Every time a lathe owner swivels his tool post he slackens and tightens this nut, with a 22 mm spanner at 80 N m. It runs on an M14 x 1.5 stud and pulls up to 36 kN.

Datum is its seat, the flat top of a fixed tube: 20 mm outside, 14.5 mm bore. A turning cap surrounds the tube, its top 1.2 mm below the seat. Between the two there is an open ring-shaped gap out to 28.4 mm diameter, which the nut should cover against chips. It must not touch the cap. The stud offers at least 20 mm of thread above the seat. Coolant and oil are about. Plan for 3,000 a year.

A flange of 32 mm covers the 28.4 mm gap with 1.8 mm to spare all round. Its underside is flat and rests only on the tube, so it clears the cap by the full 1.2 mm.

The nut is turned and tapped from C45 bar, then the 22 mm hexagon is milled. Its corners measure 25.4 mm, so I turn a 26 mm step, 1 mm high, above the 4.5 mm flange; the cutter finishes on the step and never touches the flange. The hexagon's top has a 30 degree crown.

At 17.5 mm the nut uses most of the 20 mm of thread on offer and gives the spanner about 12 mm to hold. Thread shear is low: 36,000 / (3.14 x 14 x 16.5 x 0.8) = 62 N/mm2. Wear matters more, with this much use, so it is hardened and tempered, then blackened. Both mouths of the thread are countersunk by 0.5 mm.

The model, in OpenSCAD:

```openscad
// Flange nut.

$fn = 96;

edge = 0.5;               // broken edges
stud_thread = 14;
nut_af = 22;
nut_h = 17.5;
flange_d = 32;
flange_h = 4.5;
step_d = 26;
step_h = 1;
nut_crown = (step_d - nut_af) / 2 * tan(30);

// The turned piece with its bore, from (radius, z).
module turned_blank() {
    rotate_extrude()
        polygon([
            [stud_thread / 2 + edge, 0],
            [flange_d / 2 - edge, 0],
            [flange_d / 2, edge],
            [flange_d / 2, flange_h - edge],
            [flange_d / 2 - edge, flange_h],
            [step_d / 2, flange_h],
            [step_d / 2, nut_h - nut_crown],
            [nut_af / 2, nut_h],
            [stud_thread / 2 + edge, nut_h],
            [stud_thread / 2, nut_h - edge],
            [stud_thread / 2, edge]
        ]);
}

// All that lies outside the hexagon, above the step.
module hex_cutter() {
    translate([0, 0, flange_h + step_h])
        linear_extrude(nut_h)
            difference() {
                circle(d = flange_d);
                circle(d = nut_af / cos(30), $fn = 6);
            }
}

difference() {
    turned_blank();
    hex_cutter();
}
```
